In our robot's wrist drives the motor's rotor carries the gear's wave generator, which must run within about 0.02 mm of the fixed gear ring's axis. Your part ties the rotor's front bearing to that ring.

From the gear ring's back face, z = 0, in mm: a spigot 55 across stands 1.5 back from it. The bearing, 30 x 37 x 4, lies between z = -3 and -7. The motor housing's face is at z = -3, with a 53 bore to be centred, and the windings start at z = -8.5. The wave generator spins in front of z = 0. Everything slides into a 70 bore. On a 62.4 circle pass eight M3 screws from 22.5°, four M2.5 from 0° and a 3 dowel at 45°.

The gear pushes the bearing about 40 N either way at 4,800 rpm. Quantity: 1,600 yearly.

Centring decides this part. It is a stepped disc turned from 7075, with a 55 mm register fitted to the gear ring without nominal play. The register is 2 mm deep, so the 1.5 mm spigot never bottoms.

A press fit would squeeze so thin a bearing and pass on the run-out between the two bores. The pocket is therefore 37.02 mm, and the outer ring is bonded in while a jig centres it on the register. A lip 1 mm thick in front locates the bearing, and the bond holds it the other way.

The flange is 69.88 mm across and 3 thick, and is clamped between gear ring and motor housing. A 52.96 mm spigot, 2 long, centres the housing. Between register and spigot the metal thins to 1 mm, but 40 N over π × 54 × 1 mm² is only 0.2 MPa in shear. Bending counts for more: from the pocket's wall to the register the lever is 9 mm, and 6 × 40 × 9 / (π × 54 × 1²) is about 13 MPa, still little for 7075.

The screw holes have clearance, and the dowel's is reamed to 3.1, so neither disturbs the register.

The model, in CadQuery:

```python
"""Wrist bearing shield."""

import math
import cadquery as cq

CLEAR = {2: 2.4, 2.5: 2.9, 3: 3.4, 4: 4.5, 5: 5.5, 6: 6.6, 8: 9}
PLAY = 0.02
SNUG = 0.005
SLIP = 0.06
LEAD = 0.5  # lead-in chamfers

screw, small, dowel = 3, 2.5, (3, 16)
gear_r, spigot_r = 35, 27.5
body_circle = 31.2
shield_h = 3
front, front_z = (30, 37, 4), -3
DOWEL_ANGLE = 45

collar = front_z - front[2]
seat = (front[1] + PLAY) / 2
spigot = spigot_r - SNUG
rim = gear_r - SLIP
step = spigot_r - 1 - PLAY

section = [
    (seat - 1.5, -2),
    (spigot, -2),
    (spigot, -LEAD), (spigot + LEAD, 0),
    (rim - LEAD, 0), (rim, -LEAD),
    (rim, -shield_h + LEAD), (rim - LEAD, -shield_h),
    (step, -shield_h),
    (step, -shield_h - 2 + LEAD), (step - LEAD, -shield_h - 2),
    (seat + 3.5, -shield_h - 2),
    (seat + 3.5, collar + LEAD), (seat + 3.5 - LEAD, collar),
    (seat + 0.3, collar), (seat, collar + 0.3),
    (seat, front_z),
    (seat - 1.5, front_z),
]

dowel_spot = (
    body_circle * math.cos(math.radians(DOWEL_ANGLE)),
    body_circle * math.sin(math.radians(DOWEL_ANGLE)),
)

result = (
    cq.Workplane("XZ")
    .polyline(section)
    .close()
    .revolve(360, (0, 0), (0, 1))
    .copyWorkplane(cq.Workplane("XY"))
    .polarArray(body_circle, 22.5, 360, 8)
    .hole(CLEAR[screw])
    .polarArray(body_circle, 0, 360, 4)
    .hole(CLEAR[small])
    .pushPoints([dowel_spot])
    .hole(dowel[0] + 0.1)
)
```
